A toy pistol shoots with a 5 mm infrared emitter, and its light has to be narrowed, or players hit without aiming. Design the piece that holds the emitter and shades it. Light from the middle of its lens should leave within about 12 degrees of the axis.

The piece is glued into a socket at the muzzle: 5 mm deep, 7.66 mm across at its front end and 7.76 mm across 4.5 mm behind that, with a flared mouth and a stop in front that leaves a 5.6 mm hole. Behind the socket there is 40 mm of free length inside a clear amber barrel, so the piece is in plain view and should look like a dark bore. The emitter is 8.6 mm long, with a 1 mm flange 5.8 mm across at its rear end, and is glued in from behind with its wires on. 200,000 a year.

A plain black tube does all three jobs: it holds the emitter, shades it, and shows dark through the barrel. It is moulded in ABS, which glues easily, and is drawn off a straight core pin.

The tube is 20 mm long. The emitter's flange stops on its rear end and 7.6 mm of the emitter goes in, which leaves 12.4 mm of dark bore ahead of it. The mouth has a radius of 2.35 mm, so light from the middle of the lens leaves within atan(2.35 / 12.4) = 11 degrees.

The bore is 5.2 mm at the rear, for an easy fit round the emitter, and narrows to 4.7 mm in front, which also frees the core. The outside tapers the same way, from 8 to 7.6 mm, so the wall stays close to 1.4 mm. A small chamfer leads the front end into the socket, which widens to the rear as the tube does, with about 0.07 mm on the diameter left for glue.

The part in CadQuery (millimetres):

```python
"""Emitter tube. Narrows the beam of a T-1 3/4 (5 mm) emitter, which is glued in from z = 0."""

import cadquery as cq

PLAY = 0.2
TUBE_D = 7.6
TUBE_L = 20

bore = (5 + PLAY) / 2
result = (
    cq.Workplane("XZ")
    .polyline([(bore + 0.2, 0), (TUBE_D / 2 + 0.2, 0), (TUBE_D / 2, TUBE_L - 0.3), (TUBE_D / 2 - 0.3, TUBE_L),
               (bore - 0.25, TUBE_L), (bore, 0.3)])
    .close()
    .revolve(360, (0, 0, 0), (0, 1, 0))
)
```
